Two pins on a robot's wrist locate each tool plate and take its twist. This part lines the hole for the larger pin.

Datum: the hole's axis and the plate's face, z into the plate.

- Pin: 14 mm, entering from z = 0 at every tool change, 500,000 times, and not always centred.
- Plate: aluminium 6061-T6 with a 19 H6 hole, 12.2 mm deep, ending on a shoulder with a 15 mm hole through it.
- Nothing may stand out of the plate's face.
- Side load from the pin: 16,300 N.
- The part must stay tight from 5 to 55 °C, yet be replaceable: an 18 × 9 mm slot opens behind it for a tool.
- The tool must return within 0.02 mm.
- Coolant splash.
- 400 a year.

Wear and splash together point to a hardened stainless steel, so it is 420, turned, hardened and ground.

A press fit needs no screws and has no play. The outside is ground to 19.04 h5, which in the H6 hole gives 0.018 to 0.040 mm of press. Aluminium grows more than this steel: 13 × 10⁻⁶ × 35 × 19 = 0.009 mm by 55 °C, so at least 0.009 mm remains. The press closes the bore, which is therefore ground to 14.017 mm.

It is 12 mm long and lies 0.2 mm under the face. Over the 10.7 mm that bears, the aluminium sees 16,300 / (19 × 10.7) = 80 MPa. A 1 mm lead-in catches the pin, and small outside chamfers start the press. The rear end is a flat ring, 2 mm of which shows at each end of the slot, enough for a punch.

CAD program (CadQuery, mm):

```python
"""Alignment bushing. z = 0 is its front end, which lies 0.2 mm under the plate's face; z runs into the plate."""

import cadquery as cq

LEAD = 0.3  # outside chamfer at the front end
EDGE = 0.5  # outside chamfer at the rear end: so deep, and twice as long
BUSH_SIZES = [(19, 14), (17, 12)]  # outside and bore, for the larger pin and for the smaller: unequal, so that the plate goes on one way round only
BUSH_L, BUSH_PRESS, BUSH_CLOSE, BUSH_LEAD = 12, 0.04, 0.017, 1.0  # the bore is ground over size by what the press closes it


def plain_bushing(seat_d, pin_d):
    r, bore = (seat_d + BUSH_PRESS) / 2, (pin_d + BUSH_CLOSE) / 2
    return (
        cq.Workplane("XZ")
        .polyline([
            (bore + BUSH_LEAD, 0), (r - LEAD, 0), (r, LEAD), (r, BUSH_L - 2 * EDGE), (r - EDGE, BUSH_L),
            (bore, BUSH_L), (bore, BUSH_LEAD)])
        .close()
        .revolve(360, (0, 0, 0), (0, 1, 0))
    )


result = plain_bushing(*BUSH_SIZES[0])
```
